Needed: the lower housing of a plug-in obstacle sensor for a drone, 60,000 a year. It carries the sensor's board and upper cap and plugs into a plinth.

Datum: centre of the plug-in end's lower face; y to the tail, z up.

- Plinth: well of 14.6 x 17 mm at its mouth, z 8, tapering 0.7 degrees a side; floor at z -0.2. A groove at x 3.5 in its front is 2 mm wide and 1.2 deep at its foot, 2.8 and 1.5 at its mouth. Its top face, 24 x 33.5 mm, is at z 8.
- Two sprung barbs, 2.8 mm wide, reach in from the left and right at y 0 and hook at z 1.1. Pulling off takes about 13 N.
- Pin header, 8.4 x 2.2 mm and 2 mm high, in the centre of the lower face; four wires rise from it.
- Board: underside at z 25.2, with 1.6 mm holes at y ±5.5. The cap's screw posts stand on it there.
- Cap: rim of 23 x 27.6 mm at z 20.6, centred on y 0.8, wall 1.4.

Three sizes stack up here: a spigot for the well, a neck, and a shallow dish that meets the cap. I make them one hollow ABS moulding with 1.1 mm walls, parted at the dish's rim.

The spigot is 14.4 by 16.8 mm at its top, so it has 0.1 mm a side in the well. A rib on its front fits the groove and prevents turning it round. Slots in both sides end 1.1 mm above the lower face, and the barbs hook over the edge that is left. Each barb pulls with 6.5 N on 2.8 x 1.1 mm, about 2 MPa.

Two hollow posts rise through the neck to the board. Screws go up inside them from below, through the board and into the cap, so one pair holds all three and no head shows. Four tabs stand 1 mm above the rim and line up the cap. The pin header is glued into a pocket through the floor.

The part in CadQuery (millimetres):

```python
"""Turret base: the sensor's lower housing. The brief's datum lies at (0, -25.6, 49) here; the axes run the same way."""

import math
import cadquery as cq

THIN = 1.1
DRAFT = 0.7
SHUT_DRAFT = 3  # the edges of windows at which the mould's halves shut on each other
SMALL_CLEAR_D = 1.6
SMALL_HEAD_BORE = 3.1
THIN_BOARD = 0.8
TURRET_Y = -24.8
HEAD_SIZE = (23, 27.6)
HEAD_BOTTOM = 67
HEAD_SEAM = 69.6
NECK_Y, NECK_SIZE = -25.6, (18, 21.2)
PLINTH_TOP = 57
WINDOW_Z = 76
SPIGOT_SIZE, SPIGOT_BOTTOM, TURRET_POST_Y = (14.4, 16.8), 49, 5.5
KEY_X, KEY_SIZE = 3.5, (1.6, 1)  # a rib on the spigot's front lets it into the well one way only
CATCH_WIDTH = 3
EMITTER_AXIS = 1
TURRET_BOARD_Z = WINDOW_Z - EMITTER_AXIS - THIN_BOARD
SEAT_PLAY = 0.15
HEADER_SIZE = (8.4, 2.2)


def tan(degrees):
    return math.tan(math.radians(degrees))


def less(size, by):
    return [s - 2 * by for s in size]


def rib(x0, x1, y0, y1, root, tip, draft=DRAFT):
    """A drafted block along z: the outline holds at its tip and grows toward its root."""
    growth = 2 * abs(tip - root) * tan(draft)
    return (
        cq.Workplane("XY", origin=((x0 + x1) / 2, (y0 + y1) / 2, root))
        .rect(abs(x1 - x0) + growth, abs(y1 - y0) + growth)
        .extrude(tip - root, taper=draft)
    )


def peg(x, y, root, tip, d, draft=DRAFT):
    """A drafted post or core pin along z, d across at its tip."""
    height = tip - root
    return (
        cq.Workplane("XY", origin=(x, y, root))
        .circle(d / 2 + abs(height) * tan(draft))
        .extrude(height, taper=draft)
    )


def tub(size, y, rim, floor, corner, draft=1.5):
    """A drafted body with rounded corners, size at its rim."""
    profile = cq.Sketch().rect(*size).vertices().fillet(corner)
    return cq.Workplane("XY", origin=(0, y, rim)).placeSketch(profile).extrude(floor - rim, taper=draft)


def turret_posts():
    return [NECK_Y + s * TURRET_POST_Y for s in (1, -1)]


def turret_base_skin(wall=0.0):
    grown = bool(wall) * 0.01
    head = tub(less(HEAD_SIZE, wall), TURRET_Y, HEAD_SEAM + grown, HEAD_BOTTOM + wall, 2.6 - wall, 1)
    head = head.faces("<Z").edges().fillet(2.1 - wall)
    neck = tub(less(NECK_SIZE, wall), NECK_Y, HEAD_BOTTOM + wall + 0.5, PLINTH_TOP + wall, 2.8 - wall, 1)
    spigot = tub(less(SPIGOT_SIZE, wall), NECK_Y, PLINTH_TOP + wall + 0.1, SPIGOT_BOTTOM + wall, 2.2 - wall, DRAFT)
    if not wall:
        spigot = spigot.faces("<Z").edges().chamfer(0.5)
    return head.union(neck).union(spigot)


def header_seat(bottom, top):
    return (
        cq.Workplane("XY", origin=(0, NECK_Y, bottom))
        .rect(*less(HEADER_SIZE, -SEAT_PLAY / 2))
        .extrude(top - bottom)
    )


def spigot_key():
    (width, reach), face = KEY_SIZE, NECK_Y - SPIGOT_SIZE[1] / 2
    return rib(KEY_X - width / 2, KEY_X + width / 2, face - reach, face + 0.6, PLINTH_TOP + 0.5, SPIGOT_BOTTOM + 0.5)


def catch_slot():
    """In the side of the spigot, down to its floor."""
    x, half = SPIGOT_SIZE[0] / 2, CATCH_WIDTH / 2 + 0.5
    return rib(x - 2, x, NECK_Y - half, NECK_Y + half, PLINTH_TOP + 1.5, SPIGOT_BOTTOM + THIN, SHUT_DRAFT)


base = turret_base_skin().cut(turret_base_skin(THIN))

# The key, hollow posts for the board and the cap's screws, and tabs that line up the cap
base = base.union(spigot_key())
for y in turret_posts():
    base = base.union(peg(0, y, SPIGOT_BOTTOM + 0.6, TURRET_BOARD_Z, 5, 0.55))
for s in (1, -1):
    for t in (1, -1):
        base = base.union(
            rib(s * 9, s * 10, TURRET_Y + t * 8.8, TURRET_Y + t * 6.4, HEAD_BOTTOM + 0.9, HEAD_SEAM + 1)
        )

for y in turret_posts():
    base = base.cut(peg(0, y, SPIGOT_BOTTOM - 1, TURRET_BOARD_Z - THIN, SMALL_HEAD_BORE - 0.1, 0.55))
    base = base.cut(peg(0, y, TURRET_BOARD_Z - 2, TURRET_BOARD_Z, SMALL_CLEAR_D, 0))
base = base.cut(header_seat(SPIGOT_BOTTOM - 1, SPIGOT_BOTTOM + 2))
base = base.cut(catch_slot()).cut(catch_slot().mirror("YZ"))

result = base
```
